A robot's frame must turn 181° each way from the middle and then stop hard. A fixed block would cost its own width in travel, so the stop has to give way to either side. It lives in a pocket in the cast base.

Datum is a point on the pocket's centreline. Below it the pocket is 55.7 mm wide and ends 26 lower, with 20 mm corners. Above it both walls lean outward by 21° up to the mouth, 60 above. Front to back it measures 28.4. The back wall goes on upward and has a groove 11 deep, from 76 to 97 above the datum and 82 wide, to keep the stop from jumping out.

The frame's lug passes in the same plane. Its tip is 108 above the datum, and its flanks slope by 21°. It pushes sideways with 66 kN at the drive's peak. 600 a year; a bent one must be easy to renew.

A loose bar does this without a pivot pin. The lug tips it over until it lies flat against one leaning wall, and the casting takes the blow. At the other end of the travel the lug comes from the other side and has to tip it back.

The bar is 52 mm wide and 156 long. Its lower end is a half circle of 26 mm radius about the datum, on which it rocks. The top reaches 130 above, so the lug's flank meets it over its last 24 mm. It is 25.4 thick and has 1.5 mm of play front and back.

Its length is what lets the lug tip it back. Where the bar leans towards the lug, its near corner stands 113 above the datum, 5 higher than the lug's tip, so the lug's flank catches it and pushes it over. On a bar 6 mm shorter the corner would stand at only 107.5; the tip, at 108, would pass over it and jam on the sloping top, about 14° short of half a turn.

Square to the tipped bar the lug pushes with 71 kN, about 44 mm beyond the wall's edge. Over 25.4 × 52²/6 mm³ that makes about 270 MPa, which S355 bears. A run at full speed may bend the bar.

It is plasma-cut from plate. An M8 thread 90 above the datum takes a screw whose tip runs in the groove. With that screw out, the bar lifts out.

The model, in CadQuery:

```python
"""Swing stop, drawn lying flat: x is the height above the datum, y runs across the pocket, and z from the bar's back face to its front."""

import cadquery as cq

STOP_LONG = 130  # at 124 the lug's tip would pass over the leaning bar's corner and jam
STOP_HALF = 26
STOP_THICK = 25.4
STOP_KEEPER = 90

result = (
    cq.Workplane("XY")
    .moveTo(0, -STOP_HALF)
    .lineTo(STOP_LONG, -STOP_HALF)
    .lineTo(STOP_LONG, STOP_HALF)
    .lineTo(0, STOP_HALF)
    .threePointArc((-STOP_HALF, 0), (0, -STOP_HALF))
    .close()
    .extrude(STOP_THICK)
    .edges("|Z and >X")
    .fillet(3)
    .faces(">Z")
    .workplane(origin=(STOP_KEEPER, 0, STOP_THICK))
    .hole(8)
)
```
